- This is the standing internal gear of a planetary gearhead's first stage, and also a section of the gearhead's outer body.
- Datum: the rear face of the bearing housing in front of it, 60 mm across, with a bore of 50 mm, 3.2 mm deep.
- Behind it, the input housing's face lies 13 mm from the datum. Its spigot of 49.96 mm reaches 3 mm forward and carries its own O-ring 48 × 1, which seals the rear joint in this part's bore.
- Three planets of 36 teeth, module 0.5, 20°, 10 mm wide, circle at 13.5 mm radius. They run from 0.8 mm in front of the datum to 9.2 mm behind it and enter from the front.
- Six M3 tie screws pass through on a 54.5 mm circle.
- Torque on the teeth: 13.2 N m at peak.
- Both joints must keep grease in and hose water out, with an O-ring 48 × 1 at the front.
- 2,500 a year.

Planets of 36 teeth on a 13.5 mm radius need a ring of 90 teeth. At peak each mesh carries 13.2 / (3 × 0.0225) = 195 N, which quenched and tempered 42CrMo4 takes without further hardening.

The ring is turned from tube, drilled and broached, then nickel-plated, as its outside is the gearhead's skin. The front bore is 46.4 mm, just over the 46.25 mm tooth root, and the rear one 50 mm, so the broach passes straight through. A short cone in front of the teeth leads the planets in.

A 3 mm spigot of 49.96 mm centres the ring in the housing before it, and the 50 mm rear bore takes the next spigot. The O-ring groove has a 48.4 mm floor, which squeezes the 1 mm cord by 20%. It leaves 1.1 mm of wall over the tooth gaps.

The 3.2 mm tie holes keep 1.15 mm to the outside and 0.65 mm to the rear bore. That is thin, so their circle must be drilled true.

The part in build123d (millimetres):

```python
"""Input ring. Z runs toward the rear from the spigot's front end, 3 mm in front of the datum.

Stations (..._X) count from the motor's flange face, 48 mm behind the datum.
"""

from math import acos, cos, degrees, pi, radians, sin, tan
from build123d import *

EDGE = 0.3  # broken edges and lead-ins
SLIP = 0.04  # play of spigots
RING_X = -48
INPUT_X = -35
BODY_D = 60
SPIGOT_D, RING_GROOVE_D, RING_GROOVE_W = 50, 48.4, 1.3  # for O-rings 48 x 1
SPIGOT_L = {"output": 2.3, "ring": 3, "input": 3}
TIE_PCD = 54.5
TIE_COUNT = 6
TIE_START = 15
TIE_HOLE = 3.2
MODULE = 0.5
PRESSURE_ANGLE = 20
BACKLASH = 0.012
PLANET_TEETH = 36
SUN1_TEETH = 18
RING1_TEETH = SUN1_TEETH + 2 * PLANET_TEETH
RING_ADDENDUM = 0.8
RING_LEAD = 0.8
PLANET1_X = -48.8


def polar(r, angle):
    return r * cos(radians(angle)), r * sin(radians(angle))


def circle_of(pcd, count, start=0):
    return [polar(pcd / 2, start + k * 360 / count) for k in range(count)]


def contour(front, *points):
    """Points (diameter, station[, chamfer]) of a turned face, as (diameter, distance from the piece's front)."""
    out = []
    for k, (d, x, *chamfered) in enumerate(points):
        if not chamfered:
            out.append((d, x - front))
            continue
        for other in (points[k - 1], points[k + 1]):
            way = Vector((other[0] - d) / 2, other[1] - x).normalized() * chamfered[0]
            out.append((d + 2 * way.X, x + way.Y - front))
    return out


def half_section(outside, inside):
    """The section of a turned piece: both contours run from front to rear."""
    points = [(d / 2, z) for d, z in outside + inside[::-1]]
    with BuildSketch(Plane.XZ) as section:
        Polygon(*[p for p, q in zip(points, points[1:] + points[:1]) if Vector(p) != Vector(q)], align=None)
    return section.sketch


def ring_section(d0, d1, z, width):
    return half_section([(max(d0, d1), z), (max(d0, d1), z + width)], [(min(d0, d1), z), (min(d0, d1), z + width)])


def flank(teeth, root, tip, thinner):
    """Points (radius, half the tooth's angle) up an involute flank."""
    pitch = MODULE * teeth / 2
    base = pitch * cos(radians(PRESSURE_ANGLE))
    involute = lambda r: tan(acos(min(base / r, 1))) - acos(min(base / r, 1))
    start = max(root, base)
    radii = [start + (tip - start) * share for share in (0, 0.15, 0.4, 0.7, 1)]
    return [(r, degrees((pi * MODULE / 2 - thinner) / (2 * pitch) + involute(pitch) - involute(r))) for r in radii]


def ring_tip(teeth):
    return MODULE * (teeth - 2 * RING_ADDENDUM)


def ring_flank(teeth):
    return flank(teeth, ring_tip(teeth) / 2, MODULE * (teeth / 2 + 1.25), -BACKLASH)


def toothed(teeth, z=0, ring=False):
    """A wheel's outline, or the toothed bore of a ring, with one tooth (of a ring: one gap) on +X."""
    root = ring_tip(teeth) / 2 if ring else MODULE * (teeth / 2 - 1.25)
    side = ring_flank(teeth) if ring else flank(teeth, root, MODULE * (teeth / 2 + 1), BACKLASH)
    (start, foot), (tip, land), step = side[0], side[-1], 360 / teeth
    edges = []
    for at in (k * step for k in range(teeth)):
        for s in (-1, 1):
            points = [Vector(polar(r, at + s * a)) for r, a in side]
            edges.append(Edge.make_three_point_arc(*points[::2]) if ring else Edge.make_spline(points))
            if start > root:
                edges.append(Edge.make_line(polar(root, at + s * foot), polar(start, at + s * foot)))
        edges.append(Edge.make_three_point_arc(polar(tip, at - land), polar(tip, at), polar(tip, at + land)))
        edges.append(Edge.make_three_point_arc(polar(root, at + foot), polar(root, at + step / 2), polar(root, at + step - foot)))
    return Pos(0, 0, z) * Face(Wire(edges))


TIES = circle_of(TIE_PCD, TIE_COUNT, TIE_START)


def spigot(seam, length, bore):
    """The start of a body section's outside: the spigot that centres it in the section before."""
    return (bore + 1, seam - length), (SPIGOT_D - SLIP, seam - length, EDGE), (SPIGOT_D - SLIP, seam)


def o_ring_groove(length):
    return ring_section(RING_GROOVE_D, SPIGOT_D + 1, length - RING_GROOVE_W, RING_GROOVE_W)


RING_FRONT_X = RING_X - SPIGOT_L["ring"]
INPUT_FRONT_X = INPUT_X - SPIGOT_L["input"]
INPUT_RING_OUTSIDE = contour(RING_FRONT_X, *spigot(RING_X, SPIGOT_L["ring"], 46.4), (BODY_D, RING_X, 0.2), (BODY_D, INPUT_X, 0.2), (SPIGOT_D + 2, INPUT_X))
INPUT_RING_INSIDE = contour(
    RING_FRONT_X, (46.4, RING_FRONT_X), (46.4, PLANET1_X - RING_LEAD), (ring_tip(RING1_TEETH), PLANET1_X), (ring_tip(RING1_TEETH), INPUT_FRONT_X - 0.2),
    (SPIGOT_D, INPUT_FRONT_X - 0.2), (SPIGOT_D, INPUT_X, EDGE), (SPIGOT_D + 2, INPUT_X))

with BuildPart() as ring:
    revolve(half_section(INPUT_RING_OUTSIDE, INPUT_RING_INSIDE), Axis.Z)
    revolve(o_ring_groove(SPIGOT_L["ring"]), Axis.Z, mode=Mode.SUBTRACT)
    with Locations(*TIES):
        Hole(TIE_HOLE / 2)
    extrude(toothed(RING1_TEETH, ring=True), INPUT_X - RING_FRONT_X, dir=(0, 0, 1), mode=Mode.SUBTRACT)

result = ring.part
```
